We need the bottom plate of a small four-wheeled teaching car, 20,000 a year. Positions are in mm from the middle of the four wheels, nose to −x, mirrored left to right.

Six M3 pillars stand on it at (±97,42) and (0,37.5). Four motor blocks, foot 14 × 6, sit at (±46,31.5). Each takes M3 screws from below, 4 either side of its middle along x, and the plate must set each axle square within 1°. A wheel can tip its block sideways with 290 N mm. The wheels fill y beyond 60; the car may be 240 long.

A sensor board lies flat on top: M3 screws at (−79.5,8), five solder joints at 2.54 pitch across the car at x = −75, and three sensors, 6.4 × 4.9, looking down through the plate at x = −95, y = 0 and ±11.5. Straps 10 wide pass at (−104.5,23) and (91,23). Pupils' own leads pass at (±37,0).

Everything asked for is a hole or an edge, so I cut the plate by laser from flat acrylic and need no tool.

The tipping of the blocks sets the thickness. If only the 14 mm strip under a block carries the 290 N mm, less the two screw holes, 7.3 × 3² / 6 = 11 mm³ gives 26 MPa at 3 mm, under half of acrylic's strength. At 2 mm it would be 60 MPa.

For each block I cut one round 3.1 mm hole and one slot, 3.1 wide and 3.6 long. The slot takes up the spacing error. The screws' nominal 0.1 mm of play over 8 mm lets the axle turn 0.7°, but M3 screws measure down to 2.87 mm, and 0.23 mm of play lets it turn 1.6°. So the plate alone misses the 1° by 0.6°, and a laser can't hold a hole close enough to cure that. Assembly therefore holds a straight bar, 10 mm square and 120 long, against the inner faces of both blocks on a side while their screws are tightened. The motors' nuts stand on those faces, 17.5 mm apart and 6.4 over their corners, so the bar goes into the 11.1 mm between the upper and lower ones. The blocks stand 92 mm apart, so the same play then turns them only 0.14°. Other screws get 3.4 mm holes.

The plate is 211 mm long. It widens to y = 54 beside the axles, 6 mm short of the wheels, and narrows to 42 between them. One window, 7.5 × 29.5 mm, clears all three sensors, and a 2.8 mm slot takes the solder joints so that the board lies flat. Leads get 20 mm openings. Nine spare M3 holes are left for additions.

The model, in FreeCAD:

```python
"""Lower deck."""

import math

import FreeCAD as App
import Part
from FreeCAD import Vector

SIDES = (-1, 1)
DECK_T = 3
LOWER_Z = 14.5  # floor clearance
LOWER_TOP = LOWER_Z + DECK_T
M3_HOLE = 3.4
M3_CLOSE = 3.1  # where a screw also locates
JOINT_RELIEF = 2.8  # width of the opening that takes the sensor board's solder joints
DECK_EDGE = [(-109, 43.5, 8), (-68, 54, 3), (-56, 54, 1), (-42, 42, 2), (42, 42, 2), (56, 54, 1), (68, 54, 3), (102, 44.5, 3), (102, 38.5, 2.5), (96.5, 35, 2)]  # x, y, corner radius
PILLARS = [(x, s * y) for x, y in ((-97, 42), (0, 37.5), (97, 42)) for s in SIDES]
CABLE_HOLE_X = 37
CABLE_HOLE_D = 20
STRAP_SLOT = (3.2, 11)
STRAP_SLOTS = [(x, s * 23) for x in (-104.5, 91) for s in SIDES]
LOWER_SPARE_HOLES = [(-15.5, 17.5), (-15.5, -17.5), (20.5, 17.5), (20.5, -17.5), (-6.5, 30), (-21, -22), (27.5, -21.5), (75, 7.5), (75, -7.5)]  # unused on this car
AXLE_X = 66.5
GEARBOX_Y = 34.5  # its inner face
GEARBOX_BOLTS = [(-20.5, s * 8.75) for s in SIDES]
BRACKET_T = 6
BRACKET_TAPS = (-4, 4)
CORNERS = {"front left": (-1, -1, 92), "front right": (-1, 1, 88), "rear left": (1, -1, -45), "rear right": (1, 1, 10)}  # x side, y side, turn of the wheel
PITCH = 2.54  # pin headers
MODULE_HOLES = [(0, s * 8) for s in SIDES]
MODULE_HEADER_X = 4.5
LINE_X = -79.5
LINE_EYES = [(-15.5, y) for y in (-11.5, 0, 11.5)]
LINE_WINDOW = (7.5, 29.5)


def rounded_outline(corners):
    """A face through corners (x, y, radius)."""
    points = [Vector(x, y, 0) for x, y, _ in corners]
    arcs = []  # start, middle and end of each rounded corner
    for i, (_, _, radius) in enumerate(corners):
        corner = points[i]
        back = (points[i - 1] - corner).normalize()
        ahead = (points[(i + 1) % len(points)] - corner).normalize()
        half_angle = back.getAngle(ahead) / 2
        inward = (back + ahead).normalize()
        trim = radius / math.tan(half_angle)
        middle = corner + inward * (radius / math.sin(half_angle) - radius)
        arcs.append((corner + back * trim, middle, corner + ahead * trim))
    edges = []
    for i, (start, middle, end) in enumerate(arcs):
        edges.append(Part.Arc(start, middle, end).toShape())
        edges.append(Part.LineSegment(end, arcs[(i + 1) % len(arcs)][0]).toShape())
    return Part.Face(Part.Wire(edges))


def both_sides(half):
    """Corners mirrored about the x axis, anticlockwise."""
    return [(x, -y, r) for x, y, r in half] + half[::-1]


BRACKETS = [(sx * (AXLE_X + GEARBOX_BOLTS[0][0]), sy * (GEARBOX_Y - BRACKET_T / 2)) for sx, sy, _ in CORNERS.values()]
LINE_PLACE = Vector(LINE_X, 0, LOWER_TOP)


def in_plan(place, points):
    return [(place.x + x, place.y + y) for x, y in points]


def round_hole(x, y, diameter):
    return Part.makeCylinder(diameter / 2, DECK_T, Vector(x, y, 0))


def rectangular_hole(x, y, size, radius):
    """A rounded rectangle centred on (x, y)."""
    dx, dy = size[0] / 2, size[1] / 2
    corners = [(x - dx, y - dy, radius), (x + dx, y - dy, radius), (x + dx, y + dy, radius), (x - dx, y + dy, radius)]
    return rounded_outline(corners).extrude(Vector(0, 0, DECK_T))


def slot_hole(x, y, separation, width, rotation=0):
    """A slot centred on (x, y), separation between the centres of its ends."""
    c, r = separation / 2, width / 2
    wire = Part.Wire([
        Part.LineSegment(Vector(-c, -r, 0), Vector(c, -r, 0)).toShape(),
        Part.Arc(Vector(c, -r, 0), Vector(c + r, 0, 0), Vector(c, r, 0)).toShape(),
        Part.LineSegment(Vector(c, r, 0), Vector(-c, r, 0)).toShape(),
        Part.Arc(Vector(-c, r, 0), Vector(-c - r, 0, 0), Vector(-c, -r, 0)).toShape(),
    ])
    slot = Part.Face(wire).extrude(Vector(0, 0, DECK_T))
    slot.Placement = App.Placement(Vector(x, y, 0), App.Rotation(Vector(0, 0, 1), rotation))
    return slot


def deck_blank():
    """The plate's outline, pillar holes and cable openings."""
    plate = rounded_outline(both_sides(DECK_EDGE)).extrude(Vector(0, 0, DECK_T))
    holes = [round_hole(x, y, M3_HOLE) for x, y in PILLARS]
    holes += [round_hole(s * CABLE_HOLE_X, 0, CABLE_HOLE_D) for s in SIDES]
    return plate.cut(holes)


openings = [rectangular_hole(x, y, STRAP_SLOT, 0.8) for x, y in STRAP_SLOTS]
openings += [round_hole(x, y, M3_HOLE) for x, y in in_plan(LINE_PLACE, MODULE_HOLES) + LOWER_SPARE_HOLES]
for x, y in BRACKETS:  # a close hole and a short slot locate each block; a bar squares it as it is screwed down
    openings.append(round_hole(x + BRACKET_TAPS[0], y, M3_CLOSE))
    openings.append(slot_hole(x + BRACKET_TAPS[1], y, 0.5, M3_CLOSE))
for x, y in in_plan(LINE_PLACE, [(MODULE_HEADER_X, 0)]):  # under the header's five joints
    openings.append(slot_hole(x, y, 4 * PITCH, JOINT_RELIEF, rotation=90))
x, y = in_plan(LINE_PLACE, LINE_EYES)[1]
openings.append(rectangular_hole(x, y, LINE_WINDOW, 1))  # the line sensor's eyes stand through it

result = deck_blank().cut(openings)
Part.show(result)
```
